On a jet/fog nozzle a cone of water leaves at 53 degrees to the axis. This ring rides on a sliding sleeve and must turn the cone into a straight jet when the sleeve goes forward. Zero is its seat in the sleeve, positive forward (mm).

- Sleeve: internal M56 x 1.5 thread, ending at 14.
- Rubber bumper: its lip lies between 14 and 25 and has to be held there; its recess beyond is 61.2 across.
- Fixed nozzle tube: 49.85 across, ending at 29 with the sleeve back and at 9 with it forward. The water leaves it at 48 diameter, through a gap of 323 mm².
- Fixed baffle: 46 across, its front 5 ahead of the tube's end.
- With the sleeve back the water must pass untouched.
- 250 N from the water; flow must not drop in jet. 500 a year.

The mouth is a bell of 13 mm radius that turns through 45 degrees. The 53 degree sheet first meets it almost along its surface, 8 degrees off it. Fully forward, the straight bore behind the bell guides the water.

That bore is 52 mm, which leaves a 1.1 mm wall under the thread. A bore of 50.3 mm would clear the 49.85 mm tube, and round the 46 mm baffle it would leave 325 mm². This is as much as the tube's own gap, but it is not enough. Past the baffle's sharp edge the turning water shrinks to about 0.65 of that passage, 211 mm², so about 35% of the flow would be lost in jet.

The wider bore alone is not enough either: the tube's gap stays narrow, so the water fills only about 0.57 of the wider passage, and 0.57 x 462 = 263 mm² is still 19% short. The baffle's designer is therefore asked to turn the baffle down to 42 mm, with the slope of its cone kept, and to set it 0.2 mm further forward to keep the gap's area. This gives about 0.42 x 738 = 310 mm², 4% short. The flow of a trial ring and baffle must be measured in jet, and the baffle turned down further if it still drops.

The face lies at 31 mm and the bell opens there to 59.6 mm. With the sleeve back the sheet passes more than 2 mm ahead of it.

The ring is turned from 6061 tube. Its rear end seats in the sleeve, and a 61 mm flange, 6 mm thick, holds the bumper's lip. There are no wrench flats, since an expanding mandrel in the bore tightens it. It is anodised clear.

The model, in build123d:

```python
"""Front ring. z runs forward along the nozzle; the brief's zero, the ring's seat in the sleeve, lies at z = 282 (RING_AT)."""

import math
from build123d import *

RING_END = 313
RING_M, RING_D, RING_T, RING_BORE, RING_AT = 56, 61, 6, 52, 282     # the bore leaves a wall of 1.1 under the thread
BELL_R, BELL_ANGLE = 13, 45               # the ring's mouth meets the 53 degree sheet from 2 mm of stroke on, and has turned it straight by 11


def polar(radius, angle):
    return radius * math.cos(math.radians(angle)), radius * math.sin(math.radians(angle))


RING_FLANGE = RING_END - RING_T


def front_ring_outline():
    return [(RING_M - 2, RING_AT), (RING_M, RING_AT + 1), (RING_M, RING_FLANGE), (RING_D, RING_FLANGE), (RING_D, RING_END)]


def bell_ends():
    """Where the round mouth leaves the bore, and where it meets the face."""
    back, length = polar(BELL_R, BELL_ANGLE)
    return (RING_BORE, RING_END - length), (RING_BORE + 2 * (BELL_R - back), RING_END)


throat, rim = [(d / 2, z) for d, z in bell_ends()]
with BuildPart() as front:
    with BuildSketch(Plane.XZ):
        with BuildLine():
            Polyline(throat, (RING_BORE / 2, RING_AT), *[(d / 2, z) for d, z in front_ring_outline()], rim)
            RadiusArc(throat, rim, BELL_R)
        make_face()
    revolve(axis=Axis.Z)

result = front.part
```
